In a robot mop, a small pump presses air into a removable water tank to drive the water out. This part joins the pump's hose to the tank each time the tank slides home. Distances run along the hose's axis toward the tank.

- Hose: 4 mm outside, 2 bore; its end lies at -2.7.
- Support: a fixed wall from -1.9 to -0.1, with a slot 6.8 wide, open at the top. Its floor is 3.3 below the axis.
- Recess on the tank's side of the wall: 8.8 wide.
- Tank: a flat face that stops at 3.9, with a 1.2 mm air hole 1.5 above the axis. It arrives straight, may sit 0.8 to either side, and goes 0.8 further in while latching.
- Air at 5 kPa; splashes of water.
- It must fit by hand, without tools or glue.
- Yearly need: 50,000.

A soft cup can seal against a flat face that never returns to quite the same place. Pressed silicone stays soft in water and lets one piece be cup, grommet and hose socket.

The cup is 8 across, with a 5.2 mouth. With the tank 0.8 to one side, the far edge of its hole lies 2.3 from the axis, still inside the mouth's 2.6. The free lip reaches 4.6, so the tank squeezes it by 0.7. At 5 kPa the air pushes back with only 0.1 N.

Behind the cup a groove 2 wide and 6.6 across drops into the slot, and an 8.8 collar holds it from behind. Two jaws in the mould form this groove. The socket has a 3.6 bore, 5 deep, which grips the 4 mm hose by stretch. A 2.4 passage leads on, and its shoulder stops the hose.

The part in OpenSCAD (millimetres):

```openscad
// Air coupling. Along z toward the tank: the hose's socket, a groove for the fixed wall, the cup.

$fn = 96;

BIN_X = 59.3;
BIN_Y = 131;
BIN_SHOULDER = [[BIN_X, 77.4], [91, 116], [91, BIN_Y]];
HOSE_X = [74, 84.6];
COUPLING_X = 87.3;

socket = HOSE_X[1] - COUPLING_X;
nose = BIN_SHOULDER[1][0] + 0.9 - COUPLING_X;

// A section of (radius, z) corners, revolved about z.
module ring(section) {
    rotate_extrude() polygon(section);
}

module coupling() {
    ring([
        [1.8, socket - 5], [3.2, socket - 5],
        [3.2, -3.7], [4.4, -3.7], [4.4, -2],
        [3.3, -2], [3.3, 0],
        [4, 0], [4, nose], [2.6, nose], [2.6, 1.4],
        [1.2, 1.4], [1.2, socket], [1.8, socket]
    ]);
}

coupling();
```
